Two ball bearings in a block are held by a circlip on one side and need a clamp on the other. The outer ring, 28 mm in diameter, lies 5 mm below the block's face. That face is 38 mm wide and has four M4 threads, 9 mm deep, on a 27 mm square round the bore. A 16 mm screw and the 17 mm inner ring turn in the middle and must not be touched. The screw can push the bearings toward the clamp with 680 N. Production is 480 a year.

The cover must press on the outer ring before it touches the block, or it would clamp nothing. Its spigot is therefore 5.5 mm long for a 5 mm recess, and at nominal sizes the plate stays 0.5 mm clear of the block when the screws are tight. Each bearing may be 0.12 mm narrower than its 8 mm and the circlip 0.06 mm thinner, 0.3 mm in all, which still leaves 0.2 mm. With a nominal gap of only 0.2 mm, the plate could land on the block with the outer ring still 0.1 mm loose.

The spigot is 27.85 mm in diameter and slips into the 28 mm bore. Its 22 mm hole leaves a ring that bears only on the outer race, with more than 2 mm round the inner one and 3 mm round the screw.

The plate is 38 mm square and 4 mm thick, matching the block's width, with four 4.5 mm holes. Each M4 screw takes 170 N of the thrust. I mill it from 6061-T6: spigot, bore and holes in one set-up so that they agree, then the back. It is anodised black.

The model, in CadQuery:

```python
"""Bearing cover. Its spigot presses the outer rings against the circlip."""

import cadquery as cq

CLEAR = {3: 3.4, 4: 4.5, 5: 5.5, 6: 6.6, 8: 9}  # clearance holes
BEARING_D = 28
BEARING_W = 8
BLOCK_L = 26
BLOCK_W = 38
BLOCK_EDGE = 6
COVER_T = 4
COVER_BORE = 22
COVER_GAP = 0.5  # narrow bearings and a thin circlip take up to 0.3 of it
COVER_HOLES = 27


def grid(width, height):
    """The corners of a centred hole pattern."""
    return [(a * width / 2, b * height / 2) for a in (-1, 1) for b in (-1, 1)]


SPIGOT_D, SPIGOT_L = BEARING_D - 0.15, BLOCK_L / 2 - BEARING_W + COVER_GAP

cover = (
    cq.Workplane("XY")
    .box(BLOCK_W, BLOCK_W, COVER_T, centered=(True, True, False))
    .edges("|Z")
    .fillet(BLOCK_EDGE)
    .faces("<Z")
    .workplane()
    .circle(SPIGOT_D / 2)
    .extrude(SPIGOT_L)
    .faces(">Z")
    .workplane()
    .hole(COVER_BORE)
    .faces(">Z")
    .workplane()
    .pushPoints(grid(COVER_HOLES, COVER_HOLES))
    .hole(CLEAR[4], COVER_T)
)

result = cover
```
